A sheet steel sensor mast on a robot's deck has a wide foot and a narrower column above it. This part closes the front and the top of the foot. Heights are from the deck, depths from the foot's front edge at deck level.

1. The foot's two side skins stand 250 mm apart at the deck and 230 mm apart at a height of 83 mm. There their front edges have leaned back by 21 mm. Their top edges run level to a depth of 222 mm. A 3 mm foot plate lies on the deck between them, and its front edge meets the inside of this part.
2. The column begins at a height of 118 mm. It is 178 mm wide and reaches from a depth of 70 mm to 215 mm.
3. An M32 cable gland sits in the middle of the front, 50 mm up. People tug at its cables.
4. Rain must run off and not stand.
5. The mast is welded and painted as one; 40 a year.

Between the foot and the narrower column there is a step on three sides. A flat top would hold water, so each side gets a slope. The front one rises 35 mm over 49 mm, about 36°, and the side ones are steeper.

With the front wall that makes four faces. The front slope touches the other three, so it is the base of the blank, and the wall and both side slopes are bent from it. Three bends replace three welds at the most visible corner of the mast. The outer edges meet the side skins, the column and the foot plate and are welded there. The reliefs where the folds meet leave a hole of some 3 mm at each lower corner of the front slope, which would let rain into the mast. The seam along each side skin runs past its hole, so the welder fills both holes with it, and they are ground flush before painting.

It is laser-cut from 1.5 mm DC01, which welds to the steel skins. The gland's hole is 32.4 mm, in the wall that leans back by 14°, so the gland points slightly upward. A tug on the cables goes into a wall that is held along both sides and at its foot, and bent at its top.

CAD program (CadQuery, mm):

```python
"""Mast plinth, in the robot's coordinates: x points forward, the deck is at z = 600, and the foot's front edge at deck level is at x = -39."""

from math import degrees, tan
import cadquery as cq

SEAM, BUTT = 0.1, 0.02  # root gaps of sheet metal welds: within a piece, and a side between two
SKIN = 1.5
DECK_Z = 600
MAST_BACK, SPINE_X, MAST_TOP = -298, -261, 1105
MAST_FOOT_Y, MAST_TOP_Y, MAST_RECESS = 125, 65, 22  # half widths
PLINTH_Z, CORE_Z, CAP_Z = 683, 718, 1067
PLINTH_X, CORE_X, CAP_X = (-39, -60), (-109, -177), (-166, -173)  # front edges, below and above
GLAND_Z = 650
GLAND_THREAD = 32


def polygon(points):
    """A flat face through points in space."""
    return cq.Face.makeFromWires(cq.Wire.makePolygon(points, close=True))


class Facet:
    """One flat face of a sheet metal skin, anticlockwise as seen from outside."""

    def __init__(self, points, normal):
        self.points = points
        self.normal = normal


def facet(outward, *points):
    spots = [cq.Vector(*p) for p in points]
    normal = sum((a.cross(b) for a, b in zip(spots, spots[1:] + spots[:1])), cq.Vector()).normalized()
    return Facet(spots, normal) if normal.dot(cq.Vector(*outward)) > 0 else Facet(spots[::-1], -normal)


def common_edges(f, g):
    """Where two facets meet: the edge's number in f, its start and direction, and the stretch along it."""
    for k, (a, b) in enumerate(zip(f.points, f.points[1:] + f.points[:1])):
        along = (b - a).normalized()
        for c, d in zip(g.points, g.points[1:] + g.points[:1]):
            low, high = max(0, (d - a).dot(along)), min((b - a).Length, (c - a).dot(along))
            if high - low > 1 and max((p - a).cross(along).Length for p in (c, d)) < 0.02:
                yield k, a, along, low, high


def folded(facets, t, beside=()):
    """Sheet metal under a skin of facets. Each facet is bent up from the first one that it meets;
    all other common edges, with the facets of the pieces beside it too, are open corners for welding."""
    radius = t
    parent = {k: next(i for i in range(k) if any(common_edges(f, facets[i]))) for k, f in enumerate(facets) if k}
    flats, folds = [], {}
    for i, f in enumerate(facets):
        face, count = polygon(f.points), len(f.points)
        for j, g in enumerate([*facets, *beside]):
            for k, a, along, low, high in common_edges(f, g) if g is not f else ():
                inward, angle = f.normal.cross(along), f.normal.getAngle(g.normal)
                convex, bent = g.normal.dot(inward) < 0, parent.get(i) == j or parent.get(j) == i
                back = ((radius if bent else 0) + t * convex) * tan(angle / 2) + (0 if bent else SEAM if j < len(facets) else BUTT)
                turns = [
                    (f.points[(m + 1) % count] - f.points[m % count]).cross(f.points[(m + 2) % count] - f.points[(m + 1) % count]).dot(f.normal)
                    for m in (k - 1, k)
                ]
                free = [low < 0.02 and turns[0] > 0, high > (f.points[(k + 1) % count] - a).Length - 0.02 and turns[1] > 0]
                cuts = [(low - 4 * back * free[0], high + 4 * back * free[1], back)]
                cuts += [(*span, back + t) for span, open_end in zip(((low - t, low), (high, high + t)), free) if bent and not open_end]  # bend reliefs
                for s0, s1, depth in cuts:
                    strip = polygon([a + along * s + inward * w for s, w in ((s0, -1), (s1, -1), (s1, depth), (s0, depth))])
                    face = face.cut(strip).clean()
                if bent:
                    folds[i, j] = (a + inward * back, along, inward, convex, angle)
        face = max(face.Faces(), key=lambda piece: piece.Area())
        for corner in [v.Center() for v in face.Vertices()]:
            ways = [along for (own, _), (start, along, *_) in folds.items() if own == i and (corner - start).cross(along).Length < 0.01]
            if len(ways) == 2 and 0.3 < abs(ways[0].dot(ways[1])) < 0.99:
                # relief where two bends meet at a corner that is well off square
                face = face.cut(cq.Face.makeFromWires(cq.Wire.makeCircle(t, corner, f.normal))).clean()
        flats.append(face.Faces()[0])
    solids = [cq.Solid.extrudeLinear(face, f.normal * -t) for face, f in zip(flats, facets)]
    for child, base in parent.items():
        start, along, inward, convex, angle = folds[base, child]
        spans = [
            [(v.Center() - start).dot(along) for v in flats[i].Vertices() if (v.Center() - folds[i, j][0]).cross(along).Length < 0.01]
            for i, j in ((base, child), (child, base))
        ]
        ends, normal = [start + along * max(map(min, spans)), start + along * min(map(max, spans))], facets[base].normal
        edge = polygon([ends[0], ends[1], ends[1] - normal * t, ends[0] - normal * t])
        pivot, way = (start - normal * (radius + t), along) if convex else (start + normal * radius, -along)
        solids.append(cq.Solid.revolve(edge, degrees(angle), pivot, pivot + way))
    return solids[0].fuse(*solids[1:], tol=1e-4).clean()


def mast_y(z):
    return MAST_FOOT_Y - (z - DECK_Z) * (MAST_FOOT_Y - MAST_TOP_Y) / (MAST_TOP - DECK_Z)


def outer_at(side, x, z):
    return (x, side * mast_y(z), z)


def core_at(side, x, z):
    return (x, side * (mast_y(z) - MAST_RECESS), z)


PLINTH_LEAN = (PLINTH_X[0] - PLINTH_X[1]) / (PLINTH_Z - DECK_Z)


def mast_side(s):
    low = DECK_Z + 0.2  # the inner edge of the leaning sheet rests on the deck
    frame = [
        (MAST_BACK, low), (PLINTH_X[0] - (low - DECK_Z) * PLINTH_LEAN, low), (PLINTH_X[1], PLINTH_Z), (SPINE_X, PLINTH_Z),
        (SPINE_X, CAP_Z), (CAP_X[0], CAP_Z), (CAP_X[1], MAST_TOP), (MAST_BACK, MAST_TOP),
    ]
    return facet((0, s, 0), *[outer_at(s, x, z) for x, z in frame])


def bridge(outward, at_a, a, at_b, b):
    """The facet between two edges that cross the mast."""
    return facet(outward, at_a(-1, *a), at_a(1, *a), at_b(1, *b), at_b(-1, *b))


back, foot, head = SPINE_X + 7, (CORE_X[0], CORE_Z), (CORE_X[1], CAP_Z)
knee = (PLINTH_X[1], PLINTH_Z)

core_facets = [
    bridge((1, 0, 0), core_at, foot, core_at, head),
    *[facet((0, s, 0), core_at(s, *foot), core_at(s, *head), core_at(s, back, CAP_Z), core_at(s, back, CORE_Z)) for s in (-1, 1)],
    *[facet((1, 0, 0), core_at(s, back, CORE_Z), core_at(s, back, CAP_Z), outer_at(s, SPINE_X, CAP_Z), outer_at(s, SPINE_X, PLINTH_Z)) for s in (-1, 1)],
]
plinth_facets = [
    bridge((1, 0, 1), outer_at, knee, core_at, foot),
    bridge((1, 0, 0), outer_at, (PLINTH_X[0] - 0.4 * PLINTH_LEAN, DECK_Z + 0.4), outer_at, knee),
    *[facet((0, s, 1), outer_at(s, *knee), core_at(s, *foot), core_at(s, back, CORE_Z), outer_at(s, SPINE_X, PLINTH_Z)) for s in (-1, 1)],
]

gland_place = cq.Plane(
    origin=(PLINTH_X[0] - PLINTH_LEAN * (GLAND_Z - DECK_Z), 0, GLAND_Z),
    xDir=(0, 1, 0),
    normal=(1, 0, PLINTH_LEAN),
)
gland_hole = cq.Workplane(gland_place).circle((GLAND_THREAD + 0.4) / 2).extrude(-SKIN)

# the reliefs at the front slope's lower corners are welded shut with the side skins' seams, against rain
plinth = cq.Workplane(obj=folded(plinth_facets, SKIN, [mast_side(-1), mast_side(1), *core_facets]))

result = plinth.cut(gland_hole)
```
